The top block of a small electric gripper guides two steel jaw sliders and carries the drive that moves them; 600 are needed a year. From the middle of its underside, with x along the travel, the sliders run at y = ±11.5 with their undersides at z = 14.5; each has a flange 13.35 wide and 4.92 high, a 6.92 neck and a 2 mm stop peg that reaches 1.5 lower and moves from x = 16.5 to -8.5 (at y = -11.5; the other slider is turned half round the axis), while fingers pass at z = 25 and press 100 N at z = 56. Below are a housing of 70 x 54 with R19 corners, its M3 screws at (±24, ±9) and 3 mm dowels at x = ±26, and a 44.97 reducer plate whose top is at z = 11, with M3 screws at x = ±19.5; a 12 mm pinion stands on the axis from z = 13.2 to 19.2, and its 4 mm shaft end needs support up to z = 22.5.

The sliders need long, hard, parallel ways, so the block is milled from 6061 and hard anodised, with both T-slots cut in one clamping. Each slot is 14 x 5 with a 7 neck, which leaves 0.08 on flange height and neck before coating. The block is 24 high: 1 under the fingers, with lips 4.5 thick.

A closed groove in each slot's floor, 3.5 wide and 2.3 deep, clears the peg by 0.8 and stops it at the open end. At the closed end it leaves 0.5 spare. The floor under it is only 1.2 thick over the plate's bore, which is the price of a low block.

A 13 mm room clears the pinion by 0.5 all round. Above it a 5.5 seat takes a plain bush for the shaft's end. It is reamed from below and leaves 1 mm of metal, so no dust falls into the bush from above. Tumbling breaks the slot mouths, where a chamfer mill doesn't reach.

CAD program (build123d, mm):

```python
"""Guide head. Origin in the middle of the underside."""

import math
from build123d import *

PITCH = {2: 0.4, 2.5: 0.45, 3: 0.5, 4: 0.7, 6: 1, 12: 1.5}
DRILL_POINT, REAM_ROOM, SEAT_ROOM = 140, 0.7, 0.5
EDGE = 0.3  # broken edges and small lead-ins
LEAD_IN = 0.5
BODY_L, BODY_W, BODY_R = 70, 54, 19
HEAD_Z, HEAD_H, HEAD_R = 87, 24, 3
STROKE = 25
SLOT_Y, SLOT_Z, SLOT_W, SLOT_H, NECK_W = 11.5, 101.5, 14, 5, 7
LIP_EDGE = 0.6
STOP_X = 16.5
STOP_DOG_D = 2
GROOVE_W, GROOVE_DEPTH = 3.5, 2.3  # in the slot's floor, 0.8 clear of the dog's tip
OVERTRAVEL = 0.5  # left in the groove when the pads meet, so that thin work is squeezed
PINION_ROOM_D = 13
SUPPORT_D = 5.5
SUPPORT_W = 3
SUPPORT_Z = SLOT_Z + SLOT_H
REDUCER_Z = 95
MOUNT_D = 45
MOUNT_T = 3
MOUNT_BOLT_R = 19.5
HEAD_SCREW_X, HEAD_SCREW_Y, HEAD_DOWEL_X = 24, 9, 26
DOWEL_D = 3
DOWEL_L = 10
DOWEL_GRIP = 0.02
HEAD_THREAD_L = 7


def polar(r, *angles):
    return [(r * math.cos(math.radians(a)), r * math.sin(math.radians(a))) for a in angles]


HEAD_SCREWS = [(i * HEAD_SCREW_X, j * HEAD_SCREW_Y) for i, j in ((1, 1), (-1, 1), (-1, -1), (1, -1))]
HEAD_DOWELS = polar(HEAD_DOWEL_X, 0, 180)
REDUCER_SCREWS = polar(MOUNT_BOLT_R, 0, 180)
UP = (Align.CENTER, Align.CENTER, Align.MIN)
CUT = Mode.SUBTRACT


def point_length(d):
    return d / 2 / math.tan(math.radians(DRILL_POINT / 2))


def drill_depth(d, thread):
    """Full-diameter depth of the tap drill under a blind thread."""
    return thread + 3 * PITCH[d]


def pilot_drill(d):
    """The stock drill ahead of a reamer."""
    return round(d - 0.2, 1)


def turned(*points):
    """A solid of revolution about z through (radius, z) points."""
    with BuildPart() as solid:
        with BuildSketch(Plane.XZ):
            with BuildLine():
                Polyline(*points, close=True)
            make_face()
        revolve(axis=Axis.Z)
    return solid.part


def blind_hole(d, depth, drill, drilled):
    """A hole down from z = 0: d across to depth, then the drill's own diameter and its point."""
    return turned((0, 0), (d / 2, 0), (d / 2, -depth), (drill / 2, -depth), (drill / 2, -drilled), (0, -drilled - point_length(drill)))


def tapped_hole(d, thread):
    return blind_hole(d, thread, d - PITCH[d], drill_depth(d, thread))


def reamed_hole(d, depth):
    return blind_hole(d, depth, pilot_drill(d), depth + REAM_ROOM)


def dowel_seat(d, depth):
    """A reamed seat down from z = 0, over the flat floor that its drill leaves."""
    drill = pilot_drill(d)
    return turned((0, 0), (d / 2, 0), (d / 2, -depth), (drill / 2, -depth), (drill / 2, -depth - SEAT_ROOM), (0, -depth - SEAT_ROOM))


def from_below(z, spots):
    """Places on a face at height z that looks down."""
    return [Pos(x, y, z) * Rot(180, 0, 0) for x, y in spots]


def rims(part, d, z):
    """The circular edges of diameter d at height z."""
    return [e for e in part.edges().filter_by(GeomType.CIRCLE) if abs(2 * e.radius - d) < 0.01 and abs(e.arc_center.Z - z) < 0.01]


def corner(sketch, x, y):
    return sketch.vertices().sort_by_distance((x, y, 0))[0]


GROOVE_X = (STOP_X - STROKE - OVERTRAVEL + (GROOVE_W - STOP_DOG_D) / 2, STOP_X - (GROOVE_W - STOP_DOG_D) / 2)

floor, support, ceiling = SLOT_Z - HEAD_Z, SUPPORT_Z - HEAD_Z, REDUCER_Z + MOUNT_T - HEAD_Z
with BuildPart() as head:
    with BuildSketch():
        RectangleRounded(BODY_L, BODY_W, BODY_R)
    extrude(amount=HEAD_H)
    fillet(head.edges().group_by(Axis.Z)[-1], HEAD_R)
    with BuildSketch(Plane.YZ) as slots:
        with Locations((-SLOT_Y, floor), (SLOT_Y, floor)):
            Rectangle(SLOT_W, SLOT_H, align=UP[1:])
            Rectangle(NECK_W, HEAD_H, align=UP[1:])
        chamfer([corner(slots, y + side * NECK_W / 2, floor + SLOT_H) for y in (-SLOT_Y, SLOT_Y) for side in (-1, 1)], LIP_EDGE)
    extrude(amount=BODY_L, both=True, mode=CUT)
    with BuildSketch(Plane.XY.offset(floor)):
        with Locations([(side * sum(GROOVE_X) / 2, -side * SLOT_Y) for side in (1, -1)]):
            SlotCenterToCenter(GROOVE_X[1] - GROOVE_X[0], GROOVE_W)
    extrude(amount=-GROOVE_DEPTH, mode=CUT)
    # pilot of the reducer plate, room of the pinion and seat of its bush
    for d, depth in ((MOUNT_D, ceiling), (PINION_ROOM_D, support)):
        Cylinder(d / 2, depth, align=UP, mode=CUT)
    with Locations(from_below(support, [(0, 0)])):
        add(dowel_seat(SUPPORT_D, SUPPORT_W), mode=CUT)
    chamfer(rims(head, MOUNT_D, 0), LEAD_IN)
    chamfer(rims(head, SUPPORT_D, support), EDGE)
    with Locations(from_below(0, HEAD_SCREWS) + from_below(ceiling, REDUCER_SCREWS)):
        add(tapped_hole(3, HEAD_THREAD_L), mode=CUT)
    with Locations(from_below(0, HEAD_DOWELS)):
        add(reamed_hole(DOWEL_D - DOWEL_GRIP, DOWEL_L / 2), mode=CUT)

result = head.part
```
